- This is the base of a sheet-metal tower that holds a laser scanner on a patrol robot's roof.
- Tower: a 2 mm aluminium shell, 140 × 101 mm inside, with 2 mm inner bends. Its front has a 100 mm wide opening, closed by a panel whose seal lies 52.5 mm in front of the tower's centre. The seal needs something to press on along the bottom.
- Roof: M6 bolts come up from below, 48 mm left and right and 30 mm in front and behind the centre. They are 16 mm long and use up 7.6 mm in roof, beam and washers.
- Cables rise through a 40 mm hole in the middle.
- Load: a 3.7 kg scanner, centred 330 mm up, at 1 g sideways.
- Rain outside. Make 60 a year.

The scanner's 36 N at 330 mm gives 12 N m. Across the shorter bolt spacing of 60 mm that is 200 N on a pair of bolts. This is little for M6, but the shell's 2 mm sheet can't hold a thread for it.

So the foot is a 10 mm plate of 6061, welded inside the shell and tapped M6 right through. The bolts reach 8.4 mm into it, and nobody needs to hold nuts inside the tower.

The outline fills the shell, with 3 mm corner radii that clear its bends. At the front a tongue 99.4 mm wide reaches 2 mm further, through the opening and flush with the shell's face. Without it the panel's seal would bridge a slot there and let water in.

The plate is laser-cut, and its threads are drilled and tapped in a jig. A 40 mm hole continues the roof's cable way.

The part in CadQuery (millimetres):

```python
"""Tower foot."""

import cadquery as cq

SKIN = 2
TOWER_SIZE = (144, 105, 238)
TOWER_RETURN = 22
TOWER_BOLTS = (48, 30)
FOOT = 10
CABLE_HOLE = 40


def tower_plate(thickness):
    """The inside of the shell; the tongue reaches between its returns to the panel's gasket."""
    tongue = (
        cq.Workplane("XY")
        .center(0, -TOWER_SIZE[1] / 4)
        .rect(TOWER_SIZE[0] - 2 * TOWER_RETURN - 0.6, TOWER_SIZE[1] / 2)
        .extrude(thickness)
    )
    return (
        cq.Workplane("XY")
        .rect(TOWER_SIZE[0] - 2 * SKIN, TOWER_SIZE[1] - 2 * SKIN)
        .extrude(thickness)
        .edges("|Z")
        .fillet(3)
        .union(tongue)
    )


bolts = TOWER_BOLTS
d = 6

plate = (
    tower_plate(FOOT)
    .faces(">Z")
    .workplane(origin=(0, 0, FOOT))
    .rarray(2 * bolts[0], 2 * bolts[1], 2, 2)
    .hole(d)
    .faces(">Z")
    .workplane(origin=(0, 0, FOOT))
    .hole(CABLE_HOLE)
)

result = plate
```
